Design the trip latch of a 63 A breaker pole. It props a pawl, and must let go on overload, on short circuit or when the other pole trips. Origin: its 2 mm pivot pin, contacts touching; x toward the supply cables, y off the panel, z across.

- Pawl finger: tip at (-1.67, 7.46), z = 1.5 to 4.5, presses down with 4 N and reaches in from +x.
- Short circuit: a 1.8 mm rod at y = -6.5, z = 0 moves from x = -7.2 by 2.1 mm toward +x.
- Overload: a bimetal's end, face x = 14.25, top y = 5.3, z = -2.5 to 3.5, bends toward -x.
- Other pole: a 2.4 mm pin at (6, -3.5).
- Return: a 2.8 mm spring at y = -7.7, z = 3 pushes from x = 8 toward -x; a stop lies at y = -5.9, x = 8 to 9.8.
- The moving contact fills z = ±1 from x = -2.5; a shell boss faces it at z = 5.2. The contact's own 4 mm spring lies at y = -10, z = 0, from x = 2.2 to 8.

Warm, near arcs. 120,000 a year.

Three triggers must turn one small lever the same way, so each gets its own arm on a 3 mm plate. I mould it in glass-filled V0 PBT, which takes up little moisture, so the small overlap with the pawl keeps its size.

- **Post:** 7.6 mm high, overlapping the finger by 0.7 mm. It lets go after about 0.7 / 7.6 = 5.3°. Its top slopes 0.09 in 1, so the pawl's load does part of the work.
- **Paddle:** its face is at x = -5.9 and it reaches across to z = -1.3, into the rod's path. The rod has 0.8 mm of stroke left after touching it, which turns the latch 7°.
- **Horn:** it leans at 72°. The bimetal's push then acts 8.9 mm from the pivot; on an upright face it would be 5.3 mm.
- **Trip pin:** a 4.4 mm boss, 4.7 mm long, keeps the pin square in its 2.55 mm hole.

A square nub locates the spring, and the plate's lower edge meets the stop.

The plate's foot ends at y = -8.4, to pass over the contact's spring. A foot down to y = -9.3 would back the whole return spring, but its corner at x = 2 would stand 0.2 mm in front of the contact spring's coil: with the contacts touching, the latch would strike it after about 0.2 / 9.3 = 1.2°, short of the 5.3° it needs. At y = -8.4 the foot's edge, at z = 1.5, passes √(1.6² + 1.5²) - 2 = 0.2 mm clear of the coil. The return spring overhangs the foot by 0.7 mm, but about two thirds of its end coil bear on the plate, and the nub keeps it there.

CAD program (CadQuery, mm):

```python
"""Latch. The plunger strikes its paddle, the bimetal's end pushes under its slanting horn."""

from math import cos, radians, sin
import cadquery as cq

PAD = 6.1
COPPER = 1.5
COIL_X = -6.4
WIRE = 3.2
TIP = (1, 4, 5)
BOSS_Z = 5.2
PIVOT = cq.Vector(5, 48)  # pin of rocker, contact and latch; the next sizes count from it, as the contacts touch
CATCH_R, CATCH_LEAN, CATCH_SLOPE, BITE = 7.6, 10, 0.09, 0.7
HORN, HORN_L, HORN_LEAN = cq.Vector(9.6, -3.3), 12, 72
TRIP = (6, -3.5)
TRIP_D = (2.4, 3)
TRIP_Z = (1.2, 5.9)
LATCH_STOP = -5.9
LATCH_SEAT = (2, -7.7)
LATCH_Z = (1.3, 4.5)
PLAY = 0.15


def polar(radius, angle):
    return cq.Vector(radius * cos(radians(angle)), radius * sin(radians(angle)))


FIXED_X = COIL_X + WIRE / 2  # back of the fixed contact
FACE_X = FIXED_X + COPPER + TIP[0]  # where the contacts meet


def box(x0, x1, y0, y1, z0, z1):
    return cq.Workplane("XY", origin=(x0, y0, z0)).box(x1 - x0, y1 - y0, z1 - z0, centered=False)


def rod(d, z0, z1, centre=(0, 0)):
    return cq.Workplane("XY", origin=(0, 0, z0)).moveTo(*centre).circle(d / 2).extrude(z1 - z0)


def at_catch(x, y=CATCH_R):
    """From axes in which the latch's post stands upright; its face slopes, so that the load does part of the trip's work."""
    return polar(x, CATCH_LEAN) + polar(y - CATCH_SLOPE * x, CATCH_LEAN + 90)


(low, high), (seat_x, seat_y) = LATCH_Z, LATCH_SEAT
heel = -8.4  # the foot passes over the coil of the contact's spring
paddle, tip = FACE_X - PIVOT.x + 1.4, HORN + polar(HORN_L, HORN_LEAN)

latch = (
    cq.Workplane("XY", origin=(0, 0, high))
    .polyline([
        at_catch(-2.6, 1), at_catch(-1.8), at_catch(BITE / 2), at_catch(-0.3, 1), (1, -0.8), (HORN.x - 1.6, -0.8),
        tip + polar(1.3, HORN_LEAN + 90), tip, HORN, (HORN.x - 0.4, LATCH_STOP), (seat_x, LATCH_STOP), (seat_x, heel),
        (paddle, heel), (paddle, -5.2), (-3.3, -3.8),
    ])
    .close()
    .extrude(-3)
    .union(rod(4.6, high - 3, high))
    .union(box(paddle, paddle + 1.6, -8.4, -5.2, low - 2.6, high))
    .union(box(seat_x, seat_x + 1, seat_y - 0.7, seat_y + 0.7, 2.3, 3.7))  # locates the spring
    .union(rod(4.4, low - 0.2, BOSS_Z - 0.15))
    .union(rod(4.4, *TRIP_Z, TRIP))
    .cut(rod(2 + PLAY, 0, PAD))
    .cut(rod(TRIP_D[0] + PLAY, 0, PAD, TRIP))
)

result = latch
```
